- Emergency stop of a robotic mower: hit with the palm, it moves a magnet away from its rest height over sensors under a sealed deck.
- Datum: y forward from the hinge axis, z up from the deck; mm.
- Hinge: axis at z 8. Two open saddles, 4.6 thick at x ±30.3, have slots 4.0 wide.
- Cover over the deck: underside z 10, top z 12.5, with an opening 69 × 45.2 centred at y 47.2. It must keep the key in.
- Spring: 15 outside, 1 wire, standing on the deck at y 47; 24 long at rest, pushing 4 N, and 6 N when pressed.
- Magnet: 8 across, 4 high, underside at z 3.5, at y 47.
- Swing: 3.5°, ending on the deck.
- A slap of 150 N.
- Must be red and stay red in the sun; rain runs through.
- 5,000 a year.

A key that only slides can cock when hit at a corner. Two arms with 3.8 mm pins hinge this one at its rear, so a hit anywhere on it turns it the same way. The middle moves 47 × sin 3.5° = 2.9 mm.

ASA keeps its red in sunlight. The key is a hollow cap, 68 × 44 mm, with 2.3 mm walls and a 2.5 mm roof, and stands 14 mm above the cover for the palm to find. Ears 3 mm wide at each side catch under the cover and set the rest position.

Two posts, 58 mm from the hinge, land on the deck at the end of the swing. A 150 N slap on the key's middle puts about 61 N on each, or 5 MPa over its 4 mm end. Tilted by 3.5°, the end lands on its front edge, 2 mm off the post's axis, so bending adds up to 61 × 2 / 6.3 = 19 MPa. ASA bears the 24 MPa in all, as it yields at about 40 MPa, and the magnet never touches down. The magnet's post, 12.4 mm at its root, also guides the spring.

All of it draws from a two-plate mould, gated on an ear that the cover hides.

The model, in build123d:

```python
"""Stop key, in the mower's coordinates: the hinge axis lies at y -76, z 232.5, and the deck at z 224.5."""

import math
from build123d import *

DRAFT = 1  # degrees, on bosses and wells
MAGNET_D, MAGNET_H = 8, 4  # north pole down
KEY_W, KEY_L, KEY_Y, KEY_TOP = 68, 44, -29, 251
KEY_PIVOT_Y, KEY_FLANGE_Z, KEY_SWING, KEY_MAGNET_Z = -76, 232.5, 3.5, 228  # the key is hinged at its rear and swings by degrees
KEY_ARM_X, KEY_ARM_T, KEY_PIN_D, KEY_PIN_L, KEY_POST = 26, 3, 3.8, 6, (20, -18)
SPRING_D, SPRING_WIRE = 15, 1
DECK_Z = 224.5
UP = Vector(0, 0, 1)


def tan(degrees):
    return math.tan(math.radians(degrees))


def both(places):
    """The places on the right, and their mirror images on the left."""
    return [(side * x, *rest) for x, *rest in places for side in ((1, -1) if x else (1,))]


def turned(profile, at=(0, 0)):
    """A body of revolution about an upright axis, from (radius, z) corners."""
    face = Face(Wire.make_polygon([(r, 0, z) for r, z in profile]))
    return Pos(*at) * Solid.revolve(face, 360, Axis.Z)


def peg(at, d, root, tip, draft=DRAFT):
    """An upright boss, well or core pin: d across at its root, narrowing toward its tip."""
    return turned([(0, root), (d / 2, root), (d / 2 - abs(tip - root) * tan(draft), tip), (0, tip)], at[:2])


def pocket(at, d, mouth, end):
    """A drafted pocket with its lead-in, d across at its bottom."""
    way, wide = math.copysign(1, end - mouth), d / 2 + abs(end - mouth) * tan(0.55)
    return turned([(0, mouth), (wide + 0.4, mouth), (wide, mouth + way * 0.4), (d / 2, end), (0, end)], at[:2])


def outline(corners, grow=0.0, z=0.0):
    """A closed polygon through (x, y, corner radius), anticlockwise, grown outward."""
    arcs = []
    for k, (x, y, r) in enumerate(corners):
        p, before, after = Vector(x, y, z), Vector(*corners[k - 1][:2], z), Vector(*corners[(k + 1) % len(corners)][:2], z)
        a, b = (p - before).normalized(), (after - p).normalized()
        turn, half = math.copysign(1, a.cross(b).Z), (b - a).normalized()
        centre, radius = p + half * (r / abs(a.cross(half).Z)), r + turn * grow
        arcs.append([centre + way * radius for way in (a.cross(UP) * turn, -half, b.cross(UP) * turn)])
    return Wire([edge for k, arc in enumerate(arcs) for edge in (Edge.make_three_point_arc(*arc), Edge.make_line(arc[2], arcs[(k + 1) % len(arcs)][0]))])


def oblong(w, l, r, at=(0, 0)):
    return [(at[0] + i * w / 2, at[1] + j * l / 2, r) for i, j in ((1, -1), (1, 1), (-1, 1), (-1, -1))]


def tiers(corners, *levels):
    """A solid through the outline at each (growth, z)."""
    return Solid.make_loft([outline(corners, grow, z) for grow, z in levels], ruled=True)


def drafted(corners, root, tip, grow=0.0, draft=DRAFT):
    """The outline at its root, narrowing toward its tip."""
    return tiers(corners, (grow, root), (grow - abs(tip - root) * tan(draft), tip))


def rib(a, b, t, root, tip, draft=0.5):
    """An upright rib from a to b, t thick at its root."""
    a, b = Vector(*a), Vector(*b)
    along = (b - a).normalized()
    across, less = along.cross(UP), abs(tip - root) * tan(draft)
    level = lambda cut, z: Wire.make_polygon([end + along * (way * cut) + across * (side * (t / 2 - cut)) + UP * z for end, way, side in ((a, 1, 1), (b, -1, 1), (b, -1, -1), (a, 1, -1))])
    return Solid.make_loft([level(0, root), level(less, tip)], ruled=True)


KEY_ROOF = KEY_TOP - 2.5

shape, z, tail = oblong(KEY_W, KEY_L, 4, (0, KEY_Y)), KEY_FLANGE_Z, KEY_Y - KEY_L / 2
swing = math.radians(KEY_SWING)
post_end = z + ((KEY_POST[1] + 2 - KEY_PIVOT_Y) * math.sin(swing) - (z - DECK_Z)) / math.cos(swing)
with BuildPart() as key:
    add(drafted(shape, z, KEY_TOP, draft=2))
    fillet(key.faces().sort_by(Axis.Z)[-1].edges(), 2.2)
    with Locations((0, KEY_Y, z + 1)):  # ears that the cover holds down
        Box(KEY_W + 6, KEY_L - 12, 2)
    add(drafted(shape, z, KEY_ROOF, -2.3, 2), mode=Mode.SUBTRACT)
    # Two arms with the pins of the hinge
    for side in (1, -1):
        x = side * KEY_ARM_X
        add([rib((x, KEY_PIVOT_Y - 2), (x, tail + 2.1), KEY_ARM_T, z, end) for end in (z + 1.7, z - 5)])
        add(rib((x, tail + 1.2), (x, tail + 14), 1.7, KEY_ROOF, z - 5))
        with Locations(Location((x + side * (KEY_ARM_T + KEY_PIN_L - 1) / 2, KEY_PIVOT_Y, z), (0, 90, 0))):
            Cylinder(KEY_PIN_D / 2, KEY_PIN_L + 1)
    # The posts that stop on the deck, and the magnet's pocket, which guides the spring
    add([peg(p, 4, post_end, KEY_ROOF, -0.6) for p in both([KEY_POST])] + [peg((0, KEY_Y), SPRING_D - 2 * SPRING_WIRE - 0.6, KEY_ROOF, KEY_MAGNET_Z)])
    add([pocket((0, KEY_Y), MAGNET_D + 0.1, KEY_MAGNET_Z, KEY_MAGNET_Z + MAGNET_H), peg((0, KEY_Y), MAGNET_D - 1, KEY_MAGNET_Z, KEY_ROOF)], mode=Mode.SUBTRACT)

result = key.part
```
